When a pallet is pushed in beside a palletizing robot, something must stop it at the right depth. From the robot's vertical axis, x sideways and y rearward, the pallet's inner side runs at x 385 and its rear end must rest at y 510; its top is about 150 mm above the floor. The robot's steel floor plate has its top at 130 and ends at x 380 and y 315, with M10 threads at x 318 and 358, y 288. A guide rail on it ends at y 250. A pallet truck pushes with up to 1 kN, and someone weighing 100 kg may step on the outer end. One is needed on each side of the machine, left and right, 600 a year in all.

The stop has to reach 195 mm behind the floor plate and then outward behind the pallet, so it is a flat L that lies on the plate. At 130 to 146 mm above the floor it meets the pallet's top boards.

The step load sets the thickness. With 1,000 N at the outer end, 217 mm beyond the plate's edge, the 80 mm wide root sees 217 N m. At 16 mm thick that is about 64 MPa in bending. The load also lies up to 130 mm beside the root's middle, and this twist adds about 22 MPa of shear, which makes about 74 MPa in all; S235 yields at 235. The step also pries at the screws, 27 mm inside the plate's edge, with about 8 kN between them; even if one took it all, an M10 screw of class 8.8 bears over 30 kN. The truck's push is milder: it acts 90 mm beside the two screws, which stand 40 mm apart, and loads the worse one with about 2.7 kN.

The foot is 45 mm wide and reaches to x 470, so 85 mm of it lies behind the pallet. The arm's outer edge stays at x 380, 5 mm clear of the pallet's side.

The plate is laser-cut, with two drilled 11 mm holes, no countersinks and no bends. Turned over, the same piece fits the other side.

The part in CadQuery (millimetres):

```python
"""Pallet stop, for the side where x is positive; z = 0 is its underside on the floor plate, 130 above the floor."""

import cadquery as cq

CLEAR = {3: 3.4, 4: 4.5, 5: 5.5, 6: 6.6, 8: 9, 10: 11, 12: 13.5}
PALLET_Y = (-690, 510)  # a 1200 x 1000 pallet against its stop
FLOOR_W, FLOOR_Y = 760, (-945, 315)
GUIDE_Y = (-930, 250)
PALLET_STOP = (300, 470, 45, 16)  # from and to across, width of its foot (to which the arm narrows), thickness
STOP_SCREWS = ((318, 288), (358, 288))


def outline(points):
    """A face through points; the third number rounds that corner."""
    corners = [p[:2] for p in points]
    sketch = cq.Sketch().polygon(corners + corners[:1])
    for u, v, size in points:
        sketch = sketch.reset().vertices(cq.selectors.NearestToPointSelector((u, v, 0))).fillet(size)
    return sketch.reset()


def pallet_stop_flat():
    """An arm that reaches back from the floor plate's corner and out behind the pallet."""
    (x0, x1, wide, _), edge, y0, y1 = PALLET_STOP, FLOOR_W / 2, GUIDE_Y[1] + 10, PALLET_Y[1]
    return outline([(x0, y0, 6), (edge, y0, 6), (edge, y1, 4), (x1, y1, 6), (x1, y1 + wide, 6), (edge - wide, y1 + wide, 15), (x0, FLOOR_Y[1], 30)])


result = (
    cq.Workplane("XY")
    .placeSketch(pallet_stop_flat())
    .extrude(PALLET_STOP[3])
    .faces(">Z")
    .workplane(origin=(0, 0, 0))
    .pushPoints(STOP_SCREWS)
    .hole(CLEAR[10])
)
```
